A small stepper motor extends a robot's paddle through one pair of gears. Design the gear on the motor.

- Wheel: 72 teeth, module 0.8, 20 degree pressure angle, 8 mm wide. Its axis is 36 mm from the motor's.
- Along the motor's shaft, from the motor's face: wheel from 11 to 19 mm; shaft 5 mm across and 20 mm long, with a flat from 4 mm on.
- A second wheel, 59.2 mm across, turns about the first one's axis. Its underside is 21 mm from the motor's face.
- The motor hangs under a 6 mm plate, in a 22 mm hole. The fixing must be reached from the side, above that plate.
- Tooth load: 36 N at peak. A sprung half of the wheel also bears on the other flank with 38 N at all times.
- Speed: about 520 rev/min, reversing, with cleanroom grease.
- Quantity: 100 a year.

A centre distance of 36 mm at module 0.8 makes 90 teeth in all, so this gear has 18. That is just enough to avoid undercut at 20 degrees.

One flank is always under spring load, so wear decides the material: 42CrMo4 steel, hobbed and then nitrided. The bore is honed to the motor's shaft afterwards.

The teeth are 10 mm wide, 1 mm more than the wheel at each end, so small errors in height do not matter. They end 20 mm from the motor's face, 1 mm under the second wheel, which passes over them; the gear must not sit higher by as much as that. Below them is a hub 7 mm long and 12 mm across. The tooth roots lie at 12.4 mm, so the hob runs out over the hub without touching it.

One M3 set screw bears on the shaft's flat. It sits 4.5 mm up the hub. With the gear 3 mm above the motor's face, that puts the screw at 7.5 mm, just clear of the plate for a key.

CAD program (build123d, mm):

```python
"""Reach pinion. z = 0 is the hub's lower end, 3 mm above the motor's face.
REACH_GEAR_Z and PINION_Z are heights in the robot, where that face lies at 346."""

import math
from typing import NamedTuple
from build123d import *

UP = Vector(0, 0, 1)
ZERO = Vector(0, 0, 0)
BOTH, CUT = (-1, 1), Mode.SUBTRACT
SIZE17_SHAFT = 5


class Pinion(NamedTuple):
    """set_screws: their angles from the flat of the motor's shaft."""
    teeth: int
    shaft: float
    hub: float
    set_screws: tuple


MODULE = 0.8
BACKLASH = 0.08
GEAR_W = 8
REACH_GEAR_Z = 357
PINION_Z, PINION_W, PINION_SET = 349, 10, 4.5
REACH_PINION = Pinion(18, SIZE17_SHAFT, 12, (0,))


def radial(angle):
    return Vector(math.cos(math.radians(angle)), math.sin(math.radians(angle)), 0)


def on(point, way, x=None):
    """A place whose z points along way."""
    return Location(Plane(origin=point, x_dir=x, z_dir=way))


def rod(d, length, start=ZERO, way=UP, mode=Mode.ADD):
    with Locations(on(start, way)):
        Cylinder(d / 2, length, align=(Align.CENTER, Align.CENTER, Align.MIN), mode=mode)


def bore(d, depth, start=ZERO, way=UP):
    rod(d, depth, start, way, CUT)


def spur(teeth, z0, width):
    """Involute teeth of 20 degrees, one of them on +x."""
    pitch_r, pressure = MODULE * teeth / 2, math.radians(20)
    base, root, tip = pitch_r * math.cos(pressure), pitch_r - 1.25 * MODULE, pitch_r + MODULE
    start = max(base, root)

    def point(r, number, side):
        roll = math.acos(base / max(r, base))
        half = (math.pi * MODULE / 2 - BACKLASH) / (2 * pitch_r) + math.tan(pressure) - pressure - math.tan(roll) + roll
        return radial(360 * number / teeth + side * math.degrees(half)) * r

    with BuildLine() as tooth:
        for side in BOTH:
            ThreePointArc(*[point(r, 0, side) for r in (start, pitch_r, tip)])
            if root < start:
                Line(point(root, 0, side), point(start, 0, side))
        ThreePointArc(*[point(tip, 0, side) for side in (-1, 0, 1)])
        ThreePointArc(point(root, 0, 1), point(root, 0.5, 0), point(root, 1, -1))
    with BuildSketch(Plane.XY.offset(z0)) as outline:
        make_face([edge.rotate(Axis.Z, 360 * k / teeth) for k in range(teeth) for edge in tooth.edges()])
    extrude(outline.sketch, width, dir=UP)


kind = REACH_PINION
gear_z = REACH_GEAR_Z

hub = gear_z + (GEAR_W - PINION_W) / 2 - PINION_Z
with BuildPart() as part:
    spur(kind.teeth, hub, PINION_W)
    rod(kind.hub, hub)
    bore(kind.shaft, hub + PINION_W)
    for angle in kind.set_screws:
        bore(3, kind.hub / 2, UP * PINION_SET, radial(angle))  # M3

result = part.part
```
